Every dipped strip is swept sideways along rails by this bar, which the user pulls off for washing. Datum: the holder's socket mouth, at rail-top height; distances run forward.

- Socket: 11.1 x 12.1 mm, centred 15 mm up, 18 mm deep, narrowing by 0.6° a side; floor groove 3.8 mm wide and 1.6 mm deep; catch window 3.8 mm wide in the roof, 12 mm inside; at the mouth the holder's underside lies 5 mm over the rails
- It must fit one way up only and pull off by hand
- Strip: 0.4 mm thick, from 102 mm forward to 6 mm behind the mouth; none may slip under
- Rails at 86, 72, 46, 20 and -4 mm, 1.6 mm wide; the deck lies 3 mm below their tops, with kerbs 1 mm high
- Pegs 6 mm wide rise 5.5 mm over the rails at 78 and 14 mm, under the bar
- Loads: 2 N of drag; 30 N sideways from a hand at 100 mm
- Urine, daily washing; 3,000 a year

A hand's push decides the section. At the socket it bends the bar with 30 N x 100 mm = 3 N m. A plain 3 mm blade, 20 mm high, would see about 100 MPa, and acetal yields near 65. Two flanges, each 11 x 2.4 mm, bring it down to 31 MPa. They narrow toward the front, where the moment falls.

The edge runs 1.2 mm over the rails, which a 0.4 mm strip could slip under. Four teeth therefore reach 1.6 mm below the rail tops, beside the rails and still clear of the kerbs. Two notches, 9 mm wide and reaching 6.5 mm over the rails, let the pegs rise.

The peg is split into a fork 26 mm long. Its prongs spring, so a small ramped catch on the upper one snaps into the window and pulls out by hand. A key underneath prevents fitting it upside down. Acetal suits the spring and the washing, and a dished grip marks the front end.

The part in build123d (millimetres):

```python
"""Push bar. X = 0 is the blade's middle, Y runs to the rear and Z up; the socket's mouth is at Y = 110, the rail tops at Z = 62."""

import math
from build123d import *

RIB_DRAFT = 0.6
RAIL_Z = 62
DECK_Z = 59
LIFT = 5.5
PEG_ROWS = (32, 96)
PEG_SIZE = (2.4, 6)
RAILS = (24, 38, 64, 90, 114)
KERB = (1.8, 1)
ROD_Y = 128
SOCKET_Z = 77
SOCKET_L = 18
SOCKET_WALL = 2.4
CATCH_Y = ROD_Y - 6
BAR_T, BAR_PEG, BAR_FLANGE, BAR_FRONT = 3, (11, 12), 2.4, 6
BAR_KEY, BAR_CHAMFER, FORK_L, BAR_TOOTH = 1.4, 1, 26, 2.4
ADD, CUT, KEEP = Mode.ADD, Mode.SUBTRACT, Mode.INTERSECT


def tan(angle):
    return math.tan(math.radians(angle))


def about(middle, size):
    return middle - size / 2, middle + size / 2


def plane(axis, at):
    return {"x": Plane.YZ.offset(at), "y": Plane.XZ.offset(-at), "z": Plane.XY.offset(at)}[axis]


def raised(axis, span, outline, draft=0, mode=ADD):
    solids = [extrude(face, abs(span[1] - span[0]), dir=(0, 0, 1), mode=Mode.PRIVATE).solid() for face in outline.faces()]
    if draft:
        solids = [solid.draft(solid.faces().filter_by(Plane.XY, reverse=True), Plane.XY, draft) for solid in solids]
    if (span[1] < span[0]) != (axis == "y"):
        solids = [solid.mirror(Plane.XY) for solid in solids]
    add([plane(axis, span[0]).location * solid for solid in solids], mode=mode)


def pads(axis, span, centres, size, radius=0, draft=0, mode=ADD):
    with BuildSketch() as outline:
        with Locations(*centres):
            RectangleRounded(*size, radius) if radius else Rectangle(*size)
    raised(axis, span, outline.sketch, draft, mode)


def posts(axis, span, centres, d, draft=0, mode=ADD):
    with BuildSketch() as outline:
        with Locations(*centres):
            Circle(d / 2)
    raised(axis, span, outline.sketch, draft, mode)


def holes(axis, span, centres, d, draft=0):
    posts(axis, span, centres, d, draft, CUT)


def prism(axis, span, corners, draft=0, mode=ADD):
    with BuildSketch() as outline:
        Polygon(*corners, align=None)
    raised(axis, span, outline.sketch, draft, mode)


sole, (low, top), half = RAIL_Z + 1.2, about(SOCKET_Z, BAR_PEG[1]), BAR_PEG[0] / 2
mouth, end, tip = ROD_Y - SOCKET_L, ROD_Y - 0.3, ROD_Y - 0.3 - BAR_CHAMFER
taper = (tip - mouth) * tan(RIB_DRAFT)  # the peg narrows as its socket does
teeth = [y - 3.8 for y in RAILS[:1] + RAILS[2:]]
tail, heel = teeth[-1] + BAR_TOOTH / 2, low - BAR_KEY - SOCKET_WALL - 0.8
with BuildPart() as bar:
    with BuildSketch() as side:
        Polygon((BAR_FRONT, sole), (tail, sole), (tail, heel), (mouth - 0.5, heel), (mouth - 0.5, low), (end, low), (end, top), (BAR_FRONT, top), align=None)
        fillet(side.vertices().group_by(Axis.X)[0].sort_by(Axis.Y)[-1], 6)
        with Locations(*[(y, sole) for y in teeth]):  # teeth between the rails, so that no strip slips under
            RectangleRounded(BAR_TOOTH, 2 * (sole - DECK_Z - KERB[1] - 0.4), 0.8)
        with Locations(*[(y, RAIL_Z) for y in PEG_ROWS]):  # the pegs rise through these
            RectangleRounded(PEG_SIZE[1] + 3, 2 * LIFT + 2, 1.5, mode=CUT)
        with Locations((end, SOCKET_Z)):  # the peg is a fork that springs
            RectangleRounded(2 * FORK_L, BAR_PEG[1] - 2 * BAR_FLANGE, 2, mode=CUT)
    raised("x", about(0, BAR_T), side.sketch)
    with BuildPart():  # flanges, widest at the peg
        for way in (-1, 1):
            pads("x", (way * BAR_T / 2, way * half), [((24 + end) / 2, z) for z in (low + BAR_FLANGE / 2, top - BAR_FLANGE / 2)], (end - 24, BAR_FLANGE), draft=RIB_DRAFT)
        edge = [(BAR_T / 2, 25), (half, 80), (half, mouth), (half - taper, tip), (half - taper - BAR_CHAMFER, end)]
        prism("z", (low, top), edge + [(-x, y) for x, y in edge[::-1]], mode=KEEP)
    for face, way in ((low, 1), (top, -1)):  # taper and lead-in of each prong
        prism("x", about(0, BAR_PEG[0]), [(mouth, face), (end, face), (end, face + way * (taper + BAR_CHAMFER)), (tip, face + way * taper)][::way], mode=CUT)
    prism("x", about(0, BAR_T), [(CATCH_Y + y, top + z) for y, z in ((-0.2, -0.3), (4, -0.3), (1.3, 0.5), (0.7, 0.5))])  # detent
    prism("x", about(0, BAR_T), [(mouth - 1, low + 1), (mouth - 1, low - BAR_KEY), (tip - 3, low - BAR_KEY + taper), (tip - 1, low + 1)])  # key: it goes in one way up only
    for face in about(0, BAR_T):
        holes("x", (face, face * 0.65), [(15, top - 9)], 11, 30)  # indented grip

result = bar.part
```
